This part hangs the 3.8 kg working head of a haptic device on two uprights; the datum is the hub axis where it meets the flat back of the hub. The hub has M4 threads at (12, 2) and (12, 20) mm (right and up, seen from the front), repeated every 90°, and one on the axis, while the uprights' slotted 30 mm faces are turned 22° outward, with their slots 55.4 mm to each side and 11.8 mm behind the hub, ready for M6 nuts at any height. A circuit board needs four M3 fixings on a 48 × 109 mm pattern behind, two 10 mm thick cranks swing back through this plane from 62 mm above and below the axis, and a hand may press with 50 N at 680 mm in front; five are built yearly.

The hub's back is flat and the uprights' faces are turned 22°, so one sheet with two bent wings joins them without wedges. I use 5 mm 5052, which bends well, with an inside radius of 6.5 mm. It is laser-cut and bent; the holes lie close to the bends, so they are drilled afterwards and stay round and in place.

The plate is 152 mm high, which puts the M6 screws 66 mm above and below the axis. The hand's moment of 34 N·m then loads each pair with 34,000 / 132 = 260 N. At that height the two cranks would strike the top and bottom edges, so each edge has a notch 16 mm wide and 20 mm deep. That leaves 3 mm on each side of a crank, and 6 mm below it. The board's four holes are tapped M3 for standoffs.

CAD program (CadQuery, mm):

```python
"""Back plate. Seen from the front, X is to the left and Y up; Z is to the back, from the plate's back face, 5 mm behind the datum. Both wings are bent back to lie on the uprights."""

import math
import cadquery as cq

CLEAR = {3: 3.4, 4: 4.5, 6: 6.6}
PROFILE = 30
RAIL_ANGLE = 22  # each side of the hub axis
APEX_Y = 188  # the uprights stand on two rails, whose centre lines cross here
UPRIGHT_STATION = 133
PLATE = 5
BACK_Y, BACK_HEIGHT, BACK_BEND_RADIUS, BACK_SCREW_Z = 39, 152, 6.5, 66
NOTCH_WIDTH, NOTCH_DEPTH = 16, 20  # room for the top and bottom cranks
WING_SLOT = (APEX_Y - BACK_Y - PLATE - (UPRIGHT_STATION + PROFILE / 2) * math.cos(math.radians(RAIL_ANGLE))) / math.sin(math.radians(RAIL_ANGLE))  # bend to the upright's slot
BEND_X = (UPRIGHT_STATION + PROFILE / 2) * math.sin(math.radians(RAIL_ANGLE)) - WING_SLOT * math.cos(math.radians(RAIL_ANGLE))
CHEEK_IN, CHEEK_OUT = 8, 16
RING_Y = (CHEEK_IN + CHEEK_OUT) / 2
BACK_SCREWS = (2, 20)
BOARD_HOLES = (48, 109)


def polar(radius, angle):
    return radius * math.cos(math.radians(angle)), radius * math.sin(math.radians(angle))


def back_screw_points():
    """Where the hub's nine screws pass the back plate, seen from the front: X to the right, Y up."""
    return [p for r in BACK_SCREWS for p in ((RING_Y, r), (-r, RING_Y), (-RING_Y, -r), (r, -RING_Y))] + [(0, 0)]


def wing_plane(side):
    """The back face of one wing, from its bend."""
    c, s = polar(1, RAIL_ANGLE)
    return cq.Plane(origin=(side * BEND_X, 0, 0), xDir=(c, 0, side * s), normal=(-side * s, 0, c))


wing = polar(WING_SLOT + PROFILE / 2, RAIL_ANGLE)
thick = polar(PLATE, RAIL_ANGLE - 90)
half = [
    (BEND_X, 0),
    (BEND_X + wing[0], wing[1]),
    (BEND_X + wing[0] + thick[0], wing[1] + thick[1]),
    (BEND_X + PLATE * math.tan(math.radians(RAIL_ANGLE / 2)), -PLATE),
]
plate = (
    cq.Workplane("XZ")
    .polyline(half + [(-x, z) for x, z in reversed(half)])
    .close()
    .extrude(BACK_HEIGHT / 2, both=True)
)
# inside of the bends, then outside
plate = plate.edges("|Y").edges("<<Z[-2]").fillet(BACK_BEND_RADIUS)
plate = plate.edges("|Y").edges("<Z").fillet(BACK_BEND_RADIUS + PLATE)

notches = (
    cq.Workplane("XY")
    .rarray(1, BACK_HEIGHT, 1, 2)
    .rect(NOTCH_WIDTH, 2 * NOTCH_DEPTH)
    .extrude(-PLATE)
    .edges("|Z")
    .fillet(PLATE / 2)
)
plate = (
    plate.cut(notches)
    .copyWorkplane(cq.Workplane("XY"))
    .pushPoints([(-x, y) for x, y in back_screw_points()])
    .hole(CLEAR[4], PLATE)
    .rarray(*BOARD_HOLES, 2, 2)
    .hole(3, PLATE)
)
for side in (1, -1):
    plate = (
        plate.copyWorkplane(cq.Workplane(wing_plane(side)))
        .pushPoints([(side * WING_SLOT, z) for z in (BACK_SCREW_Z, -BACK_SCREW_Z)])
        .hole(CLEAR[6], PLATE)
    )

result = plate
```
